A camera drum tilts between two cheeks. This is the pivot at the end where the camera's wires leave. Datum: the cheek's inner face; outward is positive.

- The drum's end lies at -1, with a recess of 28 diameter down to -3.5. In its floor are three M2.5 threads on a circle of 20.6 and, round the 6 mm wire hole, an O-ring in a seat of 11.5.
- The cheek has an O-ring for a 12 mm shaft from 0 to 1.9, and a ball bearing of 10 mm bore and 5 width from 3 to 8.
- The pivot must hold the bearing's inner ring endways. Room ends at 12.9.
- A 1.7 mm lead passes through the middle and twists by 105 degrees each way.
- At the tilt stop the pivot takes 47 N sideways.
- The gap between drum and cheek is wet.
- 25 a year.

Wires, seal and bearing set the sizes; 47 N hardly loads the part. It is turned from 303 stainless, since its sealing track stands in sewage.

A 3 mm flange fills the drum's recess, which centres it, and stands 0.5 proud. That leaves half of the 1 mm gap free. Three countersunk M2.5 screws keep the face smooth, and the flat back closes on the drum's O-ring.

From there the shaft is 12 in diameter under the cheek's O-ring, then 10 through the bearing. The step between them ends 0.1 mm from the inner ring, and a circlip behind the bearing holds the other side. The part ends at 9.95.

The 6 mm bore matches the drum's hole and gives the lead room to twist. At the groove the wall is still 1.8 mm thick.

CAD program (CadQuery, mm):

```python
"""Wire trunnion. z runs outward from the flange's back, which lies at -3.5 from the brief's datum."""

import cadquery as cq

CLEAR = {2: 2.4, 2.5: 2.9, 3: 3.4, 4: 4.5, 5: 5.3, 8: 8.4}  # ISO 273
CIRCLIP = {8: (7.6, 0.8, 3.2, 1.5), 10: (9.6, 1, 3.3, 1.8), 12: (11.5, 1, 3.3, 1.8)}  # DIN 471: groove, thickness, lug, back
FORK_GAP = 62
CHEEK_FLOOR = 3
CHEEK_SHELF = 8
TRUNNION_FLANGE, TRUNNION_SUNK, TRUNNION_TRACK_D, TRUNNION_D, TRUNNION_BORE = (28, 3), 2.5, 12, 10, 6
TRUNNION_PCD = 20.6
TRUNNION_ANGLES = (90, 210, 330)
DRUM_L = 60

start, (flange, thick) = DRUM_L / 2 - TRUNNION_SUNK, TRUNNION_FLANGE
track = FORK_GAP / 2 + CHEEK_FLOOR - 0.1 - start
clip = FORK_GAP / 2 + CHEEK_SHELF + 0.05 - start
groove_end, end = clip + 1.1, clip + 1.9

flange_r = (flange - 0.04) / 2
track_r = TRUNNION_TRACK_D / 2
pin_r = TRUNNION_D / 2
groove_r = CIRCLIP[TRUNNION_D][0] / 2
bore_r = TRUNNION_BORE / 2

# Ends and shoulders have a lead-in; the groove keeps its edges square.
edge = 0.3
tip_edge = (end - groove_end) / 3

pin = (
    cq.Workplane("XZ")
    .polyline([
        (bore_r + edge, 0),
        (flange_r - edge, 0),
        (flange_r, edge),
        (flange_r, thick - edge),
        (flange_r - edge, thick),
        (track_r, thick),
        (track_r, track - edge),
        (track_r - edge, track),
        (pin_r, track),
        (pin_r, clip),
        (groove_r, clip),
        (groove_r, groove_end),
        (pin_r, groove_end),
        (pin_r, end - tip_edge),
        (pin_r - tip_edge, end),
        (bore_r + edge, end),
        (bore_r, end - edge),
        (bore_r, edge),
    ])
    .close()
    .revolve(360, (0, 0, 0), (0, 1, 0))
)

# For ISO 10642.
screw = 2.5
result = (
    pin.copyWorkplane(cq.Workplane("XY", origin=(0, 0, thick)))
    .polarArray(TRUNNION_PCD / 2, TRUNNION_ANGLES[0], 360, len(TRUNNION_ANGLES))
    .cskHole(CLEAR[screw], 2 * 1.14 * screw, 90)
)
```
